- Front cover of a delivery robot's upper body; a depth camera looks through it at the floor ahead.
- Datum: the floor, and the robot's upright axis; the front is -y.
- Fills the outline from height 264 to 905 and back to y -165, where side panels begin. Outline: 406 x 476, corners 62, sides crowned to 3600, ends to 1800.
- Fixed by 3.9 mm tapping screws at x ±140, heights 294, 633 and 867, against faces at y -217.
- Camera: front face centred at y -223.5, height 890.5, looking 45 degrees down and forward, with three lenses 25 mm apart.
- Nothing may stand out beyond the outline.
- Carries its own weight, and knocks from luggage.
- 2,000 a year.

The camera has to look down past the panel's own face without standing out from it. So the face is scooped: 24 mm deep at the top, fading to 8 at the bottom. The scoop's ceiling slopes at 45 degrees, square to the camera's view, and three 9 mm ports go through it.

The panel is ABS with a 3 mm wall, moulded with the pull toward the front, and painted. The crowned sides widen toward the back and the scoop's flanks lie at 45 degrees, so both draw freely. Only the ports lie across the pull; they are drilled in a jig, which keeps slides out of the mould.

Six drafted bosses reach back to the screws' faces, bored 3.1 mm for thread-forming screws. The top and bottom edges, and the edges beside the side panels, stop 0.5 mm short of the neighbours for an even seam.

The model, in FreeCAD:

```python
"""Front panel."""

import FreeCAD as App
import Part
from FreeCAD import Vector
from math import radians, sqrt, tan

WIDTH, LENGTH, HEIGHT = 406, 476, 950
CORNER_R, SIDE_R, END_R = 62, 3600, 1800  # round corners between slightly crowned faces
WALL, SEAM, DRAFT = 3, 0.5, 1
SILL_Z = 264
CAP_Z = 905
PANEL_SEAM_Y = -165
RECESS_W, RECESS_TOP, RECESS_R, RECESS_DEEP, RECESS_SHALLOW = 228, 900, 34, 24, 8
LENS_XS = (-25, 0, 25)
BRACKET_EYE = 18
FLOOR_T = 3
MID_TOP = 606
TOP_Z = 885
FLOOR_TOP = SILL_Z + FLOOR_T
FRONT_BOSS_X = 140
FRONT_BOSS_Y = -217
FRONT_BOSS_ZS = (FLOOR_TOP + 27, MID_TOP + 27)
X, Y, Z = Vector(1, 0, 0), Vector(0, 1, 0), Vector(0, 0, 1)
SIDES = (-1, 1)


def both(points):
    """Each point on the left and on the right."""
    return [(side * x, *rest) for x, *rest in points for side in SIDES]


def lean(depth, angle=DRAFT):
    return depth * tan(radians(angle))


def block(xs, ys, zs):
    """A box between limits; one number stands for a width about zero."""
    spans = [s if isinstance(s, tuple) else (-s / 2, s / 2) for s in (xs, ys, zs)]
    return Part.makeBox(*(b - a for a, b in spans), Vector(*(a for a, b in spans)))


def rod(at, way, d, length, end_d=None):
    """A cylinder, or a cone if it ends at another diameter."""
    if end_d:
        return Part.makeCone(d / 2, end_d / 2, length, at, way)
    return Part.makeCylinder(d / 2, length, at, way)


def boss(tip, way, length, screw):
    """A drafted boss for a thread-forming screw, from its tip to a wall that lies length away, and its bore."""
    post = rod(tip, way, 2 * screw, length + WALL / 2, 2 * screw + 2 * lean(length))
    bore = rod(tip, way, 0.8 * screw, length + 0.5, 0.8 * screw - 2 * lean(length, 0.6))
    return post, bore


def corner_centre():
    """Centre of the corner arc that is tangent to a crowned side and a crowned end."""
    side, end = Vector(WIDTH / 2 - SIDE_R, 0, 0), Vector(0, LENGTH / 2 - END_R, 0)
    gap, way = (end - side).Length, (end - side).normalize()
    along = ((SIDE_R - CORNER_R) ** 2 - (END_R - CORNER_R) ** 2 + gap**2) / (2 * gap)
    return side + way * along + Z.cross(way) * sqrt((SIDE_R - CORNER_R) ** 2 - along**2), side, end


def plan(inset, z):
    """The robot's outline seen from above: eight tangent arcs."""
    centre, side, end = corner_centre()
    quarter = [centre + way.normalize() * (CORNER_R - inset) for way in (centre - side, X + Y, centre - end)]
    half = [X * (WIDTH / 2 - inset), *quarter, Y * (LENGTH / 2 - inset)]
    half += [Vector(-p.x, p.y, 0) for p in reversed(quarter)]
    points = [p + Z * z for p in (*half[1:], *(p * -1 for p in half), *half[:2])]
    arcs = [Part.Arc(*points[k : k + 3]).toShape() for k in range(0, 16, 2)]
    return Part.Face(Part.Wire(arcs))


def skin_y(x, inset=WALL):
    """How far from the middle the end face lies at x."""
    centre, _, end = corner_centre()
    if abs(x) > centre.x * (END_R - inset) / (END_R - CORNER_R):
        return centre.y + sqrt((CORNER_R - inset) ** 2 - (abs(x) - centre.x) ** 2)
    return end.y + sqrt((END_R - inset) ** 2 - x * x)


def column(inset, z0, z1):
    return plan(inset, z0).extrude(Z * (z1 - z0))


def rounded_rectangle(half, z0, z1, r, y):
    """A wire with round corners, upright at y."""
    a, b, c, m = half - r, z0 + r, z1 - r, r * sqrt(0.5)

    def line(x0, h0, x1, h1):
        return Part.LineSegment(Vector(x0, y, h0), Vector(x1, y, h1)).toShape()

    def arc(x0, h0, x1, h1, x2, h2):
        return Part.Arc(Vector(x0, y, h0), Vector(x1, y, h1), Vector(x2, y, h2)).toShape()

    return Part.Wire([
        line(-a, z0, a, z0),
        arc(a, z0, a + m, b - m, half, b),
        line(half, b, half, c),
        arc(half, c, a + m, c + m, a, z1),
        line(a, z1, -a, z1),
        arc(-a, z1, -a - m, c + m, -half, c),
        line(-half, c, -half, b),
        arc(-half, b, -a - m, b - m, -a, z0),
    ])


def recess_form(grown):
    """The scoop that lets the upper camera see the floor: flanks at 45 degrees, and a back that leans."""
    face, top, half = -LENGTH / 2, RECESS_TOP + grown * sqrt(2), RECESS_W / 2 + grown * sqrt(2)
    sections = [
        rounded_rectangle(half - depth, depth, top - depth, RECESS_R + grown * sqrt(2) - depth, face + depth)
        for depth in (-2, RECESS_DEEP + grown + 1)
    ]
    form = Part.makeLoft(sections, True, True)

    def back_y(z):
        slope = (RECESS_DEEP - RECESS_SHALLOW) / (RECESS_TOP - RECESS_DEEP - SILL_Z)
        return face + RECESS_SHALLOW + grown + (z - SILL_Z) * slope

    low, high = -50, HEIGHT + 50
    behind = Part.makePolygon([
        Vector(-WIDTH, back_y(low), low),
        Vector(-WIDTH, 0, low),
        Vector(-WIDTH, 0, high),
        Vector(-WIDTH, back_y(high), high),
        Vector(-WIDTH, back_y(low), low),
    ])
    form = form.cut(Part.Face(behind).extrude(X * 2 * WIDTH))
    back = max(form.Faces, key=lambda f: f.CenterOfMass.y)
    return form.makeFillet(8 + grown, back.Edges)


def body_form(inset, z0, z1):
    form = column(inset, SILL_Z - 31, HEIGHT).cut(recess_form(inset))
    # the recess's rim lies on the crowned front face
    rim = [
        e for e in form.Edges
        if SILL_Z < e.CenterOfMass.z < HEIGHT - 1
        and all(abs(v.X) < RECESS_W / 2 and abs(v.Y + skin_y(v.X, inset)) < 0.01 for v in e.Vertexes)
    ]
    form = form.makeFillet(4 - inset, rim)
    return form.common(block(2 * WIDTH, 2 * LENGTH, (z0, z1)))


BROW = Vector(0, (RECESS_DEEP - LENGTH) / 2, RECESS_TOP - RECESS_DEEP / 2)  # middle of the recess's ceiling
BROW_UP = (Y + Z).normalize()
ports = True

panel = body_form(0, SILL_Z + SEAM, CAP_Z - SEAM)
panel = panel.cut(body_form(WALL, SILL_Z, CAP_Z + 5))
panel = panel.cut(block(2 * WIDTH, (PANEL_SEAM_Y - SEAM, LENGTH), (0, HEIGHT)))

posts, holes = [], []
for x, z in both([(FRONT_BOSS_X, z) for z in (*FRONT_BOSS_ZS, TOP_Z - BRACKET_EYE)]):
    post, bore = boss(Vector(x, FRONT_BOSS_Y, z), Vector(0, -1, 0), skin_y(x) + FRONT_BOSS_Y, 3.9)
    posts.append(post)
    holes.append(bore)
for x in LENS_XS if ports else ():
    holes.append(rod(BROW + X * x - BROW_UP, BROW_UP, 9, WALL + 2))

panel = panel.multiFuse(posts).removeSplitter()
for tool in holes:
    panel = panel.cut(tool)

result = panel
Part.show(result)
```
